- Joins two concentric laminate tubes in a multirotor's landing skid, at the end of the larger one.
- Datum: the larger tube's end face. That tube is 16 mm outside and 14 mm inside.
- The smaller tube is 10 mm outside and runs on through the larger one.
- A rubber foot begins 108 mm beyond the datum, and the ground pushes on it at 126 mm.
- Load: 81 N there on a hard landing, twice that if one foot lands alone.
- The smaller tube has a section modulus of 58 mm³ and should be spared as much bending as a light part can manage.
- The larger tube's cut end needs protection from stones and water.
- 1,600 a year.

Bending in the thin tube peaks where its support ends. Held only to the datum it would see 81 × 126 / 58 = 176 MPa. So the ferrule reaches 32 mm beyond, which shortens the lever to 94 mm and brings the stress down to 131 MPa.

A 13.8 mm spigot, 10 mm long, goes into the larger tube. A 10.2 mm bore runs through all 42 mm. Both leave 0.1 mm all round for epoxy.

A collar of 17.5 mm, 11 mm long, covers the larger tube's end face and stands 0.75 mm proud of it against stones. Beyond it the tail is only 12.5 mm across, a wall of 1.15 mm, to save mass.

Everything is round, so it is turned from 6061-T6 bar from both ends and anodised.

The model, in build123d:

```python
"""Skid ferrule."""

from build123d import *

CORNER = 1.6
TUBE_WALL = 1
GLUE_GAP = 0.2  # on the diameter
SLEEVE_D = 16
SKID_D = 10
FERRULE_D, FERRULE_L, FERRULE_TAIL_D, FERRULE_TAIL, FERRULE_SPIGOT = 17.5, 11, 12.5, 21, 10


def rounded(points, radius=CORNER):
    """A polygon with all its corners rounded."""
    area = sum(a[0] * b[1] - b[0] * a[1] for a, b in zip(points, points[1:] + points[:1]))
    with BuildSketch() as shape:
        Polygon(*(points if area > 0 else points[::-1]), align=None)
        if radius:
            fillet(shape.vertices(), radius)
    return shape.sketch


FERRULE_BORE = SKID_D + GLUE_GAP
FERRULE_SPIGOT_R = SLEEVE_D / 2 - TUBE_WALL - GLUE_GAP / 2
FERRULE_OUTSIDE = [(FERRULE_TAIL_D / 2 - 0.3, FERRULE_L + FERRULE_TAIL), (FERRULE_TAIL_D / 2, FERRULE_L + FERRULE_TAIL - 0.3), (FERRULE_TAIL_D / 2, FERRULE_L), (FERRULE_D / 2 - 1, FERRULE_L), (FERRULE_D / 2, FERRULE_L - 1),
                   (FERRULE_D / 2, 0), (FERRULE_SPIGOT_R, 0), (FERRULE_SPIGOT_R, 0.5 - FERRULE_SPIGOT), (FERRULE_SPIGOT_R - 0.5, -FERRULE_SPIGOT)]
profile = [(FERRULE_BORE / 2, FERRULE_L + FERRULE_TAIL), *FERRULE_OUTSIDE, (FERRULE_BORE / 2, -FERRULE_SPIGOT)]

with BuildPart() as part:
    with BuildSketch(Plane.XZ):
        add(rounded(profile, 0))
    revolve(axis=Axis.Z)

result = part.part
```
